- This shaft turns an air flap through 90 degrees inside a duct. Positions run along its axis from the duct's middle.
- Bearings: two plain plastic bushes, bore 8 mm, from 124 to 129.5 mm on either side. The shaft is pushed in lengthways through both.
- Flap: a 2 mm plate, 247 mm long at the axis, held by three M3 x 8 screws at -90, 0 and 90 mm. Its underside lies 2 mm off the axis.
- Drive: an actuator hub from 136 to 167 mm on the right, with an 8 mm D-shaped bore whose flat is 2 mm off the axis. Torque is 2 N m, 2.5 N m at stall.
- Air with peroxide vapour; no lubrication.
- One per machine, 100 a year.

Because the shaft goes in through both bushes, nothing on it may stand beyond their 8 mm bore. Everything is therefore cut into a plain 304 bar, sawn to 296 mm and ground to 7.94 mm, which leaves 0.06 mm of running clearance.

Two flats are milled 2 mm above the axis. One is 248 mm long and seats the flap; the other, 30 mm long, drives the hub. Both lie on the same side, so the flap's angle follows the actuator without adjustment. The bar stays round between them, where it runs in the bush.

Under the long flat 6 mm of steel remains, enough for three M3 threads tapped right through. At stall the round part sees about 25 MPa in torsion. The flatted end sees more, but 304 has ample reserve.

CAD program (FreeCAD, mm):

```python
"""Flap shaft."""

import FreeCAD as App
import Part
from FreeCAD import Vector

SHEET = 2
FLAP_Y = 140
FLAP_Z = 490
FLAP_W = 250
FLAP_SHAFT = 8
FLAP_FLAT = 2
FLAP_SHAFT_ENDS = (-131, 165)
FLAP_SCREW_X = (-90, 0, 90)


def pierce(shape, places, d, origin=Vector(0, 0, 0), depth=8):
    """Holes at these places of the product, in the piece that stands at origin."""
    holes = [
        Part.makeCylinder(d / 2, depth + 1, place - origin + Vector(0, 0, 1), Vector(0, 0, -1))
        for place in places
    ]
    return shape.cut(holes)


FLAP_AT = Vector(0, FLAP_Y, FLAP_Z)
FLAP_SCREWS = [FLAP_AT + Vector(x, 0, FLAP_SHAFT / 2 - FLAP_FLAT + SHEET) for x in FLAP_SCREW_X]
FLAP_JOURNAL = FLAP_SHAFT - 0.06
FLAP_FLATS = ((1 - FLAP_W / 2, FLAP_W / 2 - 1), (FLAP_W / 2 + 10, FLAP_SHAFT_ENDS[1]))  # for the blade and the actuator

shaft = Part.makeCylinder(
    FLAP_JOURNAL / 2,
    FLAP_SHAFT_ENDS[1] - FLAP_SHAFT_ENDS[0],
    Vector(FLAP_SHAFT_ENDS[0], 0, 0),
    Vector(1, 0, 0),
)
for start, end in FLAP_FLATS:
    corner = Vector(start, -FLAP_SHAFT / 2, FLAP_SHAFT / 2 - FLAP_FLAT)
    shaft = shaft.cut(Part.makeBox(end - start, FLAP_SHAFT, FLAP_SHAFT, corner))
shaft = pierce(shaft, FLAP_SCREWS, 3, FLAP_AT, 12)

result = shaft
Part.show(result)
```
